One short conductor takes 157 A from a circuit breaker's clamp to a flat copper bar. It must let the breaker be unbolted and taken out with this piece still clamped in.

Reference point: the M8 bolt's axis on the bar's underside. The bar is 25 mm wide and has the thread; the bolt comes from below with 12 N m, and the bar takes the torque. The breaker's clamp mouth is 15.5 mm from the axis. It is 12 mm wide, 14 mm deep and 10 mm high; its floor lies 5 mm below the bar's underside, and a screw presses down from above. On one side, square to the line toward the breaker, a screw head and washer begin 18 mm from the axis.

Bar and breaker can be 1 mm out of line. Yearly need: 1,000.

The clamp's floor lies 5 mm below the bar. A flat piece 5 mm thick therefore touches the bar with its top and the clamp's floor with its underside, and needs no bend. It is laser cut from copper ETP, tumbled and tinned.

The flag under the bar is 25 × 25 mm, as wide as the bar, and stays 5.5 mm clear of the neighbouring washer. Its 10 mm hole gives the M8 bolt 1 mm all round for misalignment. Beside the hole, 15 × 5 = 75 mm² remain.

The tongue is 11.5 mm wide, which leaves 0.5 mm in the mouth, and 17 mm long: 3 mm free and 14 mm in the clamp. Its 57.5 mm² carries 157 A at 2.7 A/mm², which is acceptable over so short a length between two heavy joints. Where it meets the flag, 2 mm radii round the inner corners.

The part in FreeCAD (millimetres):

```python
"""Breaker outlet. A flat flag under the negative bar, which has the nut and takes the bolt's torque.

The origin is the bolt's axis on the bar's underside; z points down, away from the bar, and -y toward the breaker.
"""

import FreeCAD as App
import Part
from FreeCAD import Vector

WIDE_CLEAR = {3: 3.6, 4: 5, 5: 6.4, 6: 7.4, 8: 10}  # across bends and welds
CAGE = (12, 14, 10)
BAR_W = 25
BAR_CORNER = 3
TONGUE_W, TONGUE_T, TONGUE_IN, TONGUE_FREE, TONGUE_FILLET = CAGE[0] - 0.5, 5, CAGE[1], 3, 2  # each tongue is pushed home in its cage


def upright_edges(shape):
    return [e for e in shape.Edges if e.BoundBox.ZLength > TONGUE_T - 0.01]


def tongue():
    """For a cage of the breaker. It stands on a shoulder at y = 0 and points to -y."""
    length = TONGUE_FREE + TONGUE_IN
    blade = Part.makeBox(TONGUE_W, length, TONGUE_T, Vector(-TONGUE_W / 2, -length, 0))
    tip = [e for e in upright_edges(blade) if e.CenterOfMass.y < -length / 2]
    return blade.makeFillet(TONGUE_FILLET, tip)


bar = Part.makeBox(BAR_W, BAR_W, TONGUE_T, Vector(-BAR_W / 2, -BAR_W / 2, 0))
bar = bar.makeFillet(BAR_CORNER, upright_edges(bar))
bar = bar.fuse(tongue().translated(Vector(0, -BAR_W / 2, 0))).removeSplitter()

# the tongue's root, at the shoulder
root = [
    e for e in upright_edges(bar)
    if abs(e.CenterOfMass.y + BAR_W / 2) < 0.01 and abs(abs(e.CenterOfMass.x) - TONGUE_W / 2) < 0.01
]
bar = bar.makeFillet(TONGUE_FILLET, root)

bar = bar.cut(Part.makeCylinder(WIDE_CLEAR[8] / 2, TONGUE_T + 2, Vector(0, 0, -1)))

result = bar
Part.show(result)
```
